Each year 3,600 holders are needed for capped microtubes, 10.8 mm across under a 13 mm rim and up to 40.6 mm long, that hang by the rim and may leak. The holder is fixed in a plastic collar with a 12 mm bore, 22 mm long and chamfered 0.4 mm at its top, whose flat upper face, 19 mm across, is the datum: it runs 48 mm from a shaft turning at 9,000 rpm, the holder swings about a point 7 mm above it, and there is room for 61 mm below it. A full tube pulls 195 N, and stress must stay under a third of yield. To swing out against friction, sleeve and collar together need their centre of mass at least 22 mm from the swing point, where the collar's 5.8 g lie at 16 mm; they are wiped with ethanol.

The tube needs a thin, closed shell that hangs from the collar's face. I turn it from 7075-T6 bar, then drill and bore it in a collet; polished and anodised, it wipes clean.

The bore is 11.0 mm, straight for 36 mm, then a smooth cone with a round bottom 55 mm deep, which holds what a split tube loses and leaves no corner for dirt. The lead-in is only 0.6 mm at a steep angle, so a land of about 30 mm² stays under the tube's rim: 195 / 30 = 6.5 MPa.

The wall is 0.52 mm. Below the flange it carries its own 3.6 g, about 255 N over 19 mm², or 14 MPa. The flange, 18.5 x 2.5 mm, bends as well, so its root has R0.4; I estimate 80 to 100 MPa there, to be tested.

The sleeve is 61.5 mm long, 59 of it below the collar's face, with a solid tip. That puts its 4.8 g about 31 mm from the swing point, and the pair's centre of mass at 23 mm. The body is 12.04 mm, a press fit in the collar.

CAD program (CadQuery, mm):

```python
"""Sleeve. The origin is the middle of the mouth."""

from math import atan, cos, degrees, radians, sin, tan
import cadquery as cq

COLLAR_BORE = 12
TUBE_HOLE_D = 11  # rotor hole for 1.5 and 2.0 mL microtubes, which hang by their rims
LEAD_L, LEAD_ANGLE = 0.6, 20  # a steep lead-in leaves a wide land under the tube's rim
STRAIGHT_L = 36
SLEEVE_GRIP = 0.04  # press fit in the collar
SLEEVE_D, SLEEVE_L, TIP_D, TIP_R = COLLAR_BORE + SLEEVE_GRIP, 61.5, 7, 2
FLANGE_D, FLANGE_T, FLANGE_R = 18.5, 2.5, 0.8
ROOT_R = 0.4  # under the flange
DIMPLE_D, DIMPLE_ANGLE = 1.4, 60  # centre hole in the closed tip
BORE_DEPTH, BOTTOM_R = 55, 4  # a smooth cone runs into a round bottom
TAPER = degrees(atan((SLEEVE_D - TIP_D) / 2 / (SLEEVE_L - STRAIGHT_L)))
DRILL_POINT = 118


def corner(x, y):
    """The corner of a section that lies nearest to x, y."""
    return cq.selectors.NearestToPointSelector((x, y, 0))


def point(d, angle=DRILL_POINT):
    """The length of a drill's point."""
    return d / 2 / tan(radians(angle / 2))


def bottom(angle):
    """The point of the bore's round bottom at an angle."""
    a = radians(angle)
    return BOTTOM_R * cos(a), BOTTOM_R - BORE_DEPTH + BOTTOM_R * sin(a)


r, bore_r, flange_r, dimple_r = SLEEVE_D / 2, TUBE_HOLE_D / 2, FLANGE_D / 2, DIMPLE_D / 2
section = (
    cq.Sketch()
    .polygon([(0, 0), (0, point(DIMPLE_D, DIMPLE_ANGLE) - SLEEVE_L), (dimple_r, -SLEEVE_L), (TIP_D / 2, -SLEEVE_L),
              (r, -STRAIGHT_L), (r, -FLANGE_T), (flange_r, -FLANGE_T), (flange_r, 0), (0, 0)])
    .vertices(corner(TIP_D / 2, -SLEEVE_L)).fillet(TIP_R).reset()
    .vertices(corner(r, -FLANGE_T)).fillet(ROOT_R).reset()
    .vertices(corner(flange_r, 0)).fillet(FLANGE_R).reset()
)
bore = (
    cq.Workplane("XZ")
    .moveTo(0, -BORE_DEPTH)
    .threePointArc(bottom(-(90 + TAPER) / 2), bottom(-TAPER))
    .lineTo(bore_r, -STRAIGHT_L)
    .lineTo(bore_r, -LEAD_L)
    .lineTo(bore_r + LEAD_L * tan(radians(LEAD_ANGLE)), 0)
    .lineTo(0, 0)
    .close()
    .revolve(360, (0, 0, 0), (0, 1, 0))
)
sleeve = cq.Workplane("XZ").placeSketch(section).revolve(360, (0, 0, 0), (0, 1, 0)).cut(bore)

result = sleeve
```
